The tube of a 21G hypodermic needle pierces a vial's closure and carries the liquid.

Lengths start at the tube's rear end.

- Outside diameter 0.8 mm, to ISO 9626.
- The rear end stands on a step with a 0.6 mm opening, which the tube's wall must cover. A 0.78 mm bore in the needle's plastic base grips the first 2 mm. The base and its joint enclose the tube up to 7.7 mm, and 50.8 mm stands free beyond.
- Pull along the axis: 44 N.
- A sideways push of 0.4 N at the point must not leave it bent.
- Water at 0.5 mL/s may need 40 kPa at most.
- It must cut into a rubber closure cleanly.
- Watery medicines, 5 to 40 °C, sterilised once by gas or radiation.
- 20 million are needed each year.

Bending decides the temper. The tube's section modulus is 0.0426 mm³, so hard-drawn 301 stainless at 650 MPa yield bears 650 × 0.0426 / 50.8 = 0.55 N at the point. Annealed tube at 215 MPa would bear only 0.18 N. The 44 N pull is mild: 44 / 0.306 mm² = 144 MPa.

A 0.15 mm wall leaves a 0.5 mm bore. At 0.5 mL/s, pipe friction takes 19 kPa and the ends about 7 kPa, 26 kPa in all. A thinner wall would ease the flow but give away stiffness. The wall also covers the edge of the 0.6 mm opening it stands on.

Drawn tube is cut to 58.5 mm, which is 7.7 mm held and 50.8 mm free, and its point is ground. A main bevel at 11° opens the bore, and the whole point is 3.8 mm long. Two side facets meet at the tip and form the cutting edges. All three are flat, so tubes can be ground in rows.

The part in OpenSCAD (millimetres):

```openscad
// Cannula.

$fn = 96;

HUB_L = 18;
SEAT_Z = 12;
GLUE_H = 1.7;
CANNULA_D = 0.8;
CANNULA_FREE = 50.8;
CANNULA_WALL = 0.15;
CANNULA_L = HUB_L - SEAT_Z + GLUE_H + CANNULA_FREE;
FACETS = [[CANNULA_L + 0.3, 90, 11], [CANNULA_L, 25, 45], [CANNULA_L, 155, 45]];  // x, heading, slope
CUT = 20;  // cube that grinds a facet

module tube() {
    rotate([90, 0, 90])
        linear_extrude(CANNULA_L + 1)
            difference() {
                circle(d = CANNULA_D);
                circle(d = CANNULA_D - 2 * CANNULA_WALL);
            }
}

module cannula() {
    difference() {
        tube();
        for (f = FACETS)
            translate([f[0], 0, -CANNULA_D / 2])
                rotate([f[2], 0, f[1]])
                    translate([-CUT / 2, -CUT / 2, 0])
                        cube(CUT);
    }
}

cannula();
```
